Each rotor of a mower turns on an upright spindle. Its housing holds the two bearings in the deck. 600 are made a year.

- Datum: the spindle's axis and the deck's top face.
- Deck: 3 mm steel with a 66.3 mm hole, and four M8 × 16 bolts from below on a rectangle of 40 × 87 mm.
- Bearings: two sealed, 25 × 52 × 15 mm, with C3 clearance, which leaves them play in a tight bore. One lies from +2 to +17 mm and the other from -21 to -36 mm.
- Above, a pulley's rim starts at +22 mm. Below, the blade hub has a neck of at most 40 mm from -36 mm, and an 80 mm flange from -49.5 mm.
- Load: a belt pulls with 700 N at up to +52 mm, which puts 1.5 kN on the upper bearing and 0.8 kN on the lower.
- Speed: 3270 rpm. The housing runs warm, among wet grass and dust.

Two bearings only 38 mm apart between centres must be well in line, so the bore goes straight through and both seats are cut in one pass. There is no shoulder in the way. Two circlips, in 55 mm grooves between the bearings, stop them instead.

Aluminium 6061-T6 is turned from a sawn slug, which needs no pattern at 600 a year. It grows more than steel when it warms and would let the outer rings creep, so the bore is 51.97 mm, 0.03 mm tight.

The body is 66 mm across, which leaves 7 mm of wall, or 5.5 mm at the grooves. It runs from -37 to +18 mm, so it covers both bearings and stays 4 mm under the pulley's rim. A flange of 116 mm lies on the deck. It is 12 mm thick, which gives the M8 threads one and a half diameters in the softer metal.

The part in CadQuery (millimetres):

```python
"""Spindle housing. Its flange lies on the deck at z = 0. Two 6205 bearings are pressed in, and stop on two circlips."""

import cadquery as cq

SIDES = (1, -1)  # up, down
ALLOY_GRIP = 0.03
SPINDLE_BEARING, SPINDLE_CLIP = (25, 52, 15), (52, 55, 2)  # 6205; DIN 472
SPINDLE_SEATS = (-21, 2)
HOUSING_D, HOUSING_LOW, HOUSING_TOP, HOUSING_FLANGE, HOUSING_BOLTS = 66, -37, 18, (116, 12), (40, 87)


def bore(d, start, end, lead=0.5):
    """A through bore along z with a lead-in at each end."""
    points = [(0, start), (d / 2 + lead, start), (d / 2, start + lead), (d / 2, end - lead), (d / 2 + lead, end), (0, end)]
    return cq.Workplane("XZ").polyline(points).close().revolve(360, (0, 0), (0, 1))


def clip_groove(clip, start, way):
    """The groove of an internal circlip, from the face on which the bearing stops."""
    return cq.Workplane("XY").workplane(offset=start).circle(clip[1] / 2).extrude(way * (clip[2] + 0.1))


r, flange = HOUSING_D / 2, HOUSING_FLANGE[0] / 2
housing = (
    cq.Workplane("XZ")
    .polyline([(0, HOUSING_LOW), (r - 1, HOUSING_LOW), (r, HOUSING_LOW + 1), (r, 0), (flange, 0), (flange, HOUSING_FLANGE[1]),
        (r, HOUSING_FLANGE[1]), (r, HOUSING_TOP), (0, HOUSING_TOP)])
    .close()
    .revolve(360, (0, 0), (0, 1))
    .cut(bore(SPINDLE_BEARING[1] - ALLOY_GRIP, HOUSING_LOW, HOUSING_TOP))
)
for seat, way in zip(SPINDLE_SEATS, SIDES):
    housing = housing.cut(clip_groove(SPINDLE_CLIP, seat, way))

bolts = cq.Workplane("XY").rect(*HOUSING_BOLTS, forConstruction=True).vertices().circle(8 / 2).extrude(HOUSING_FLANGE[1])
result = housing.cut(bolts)
```
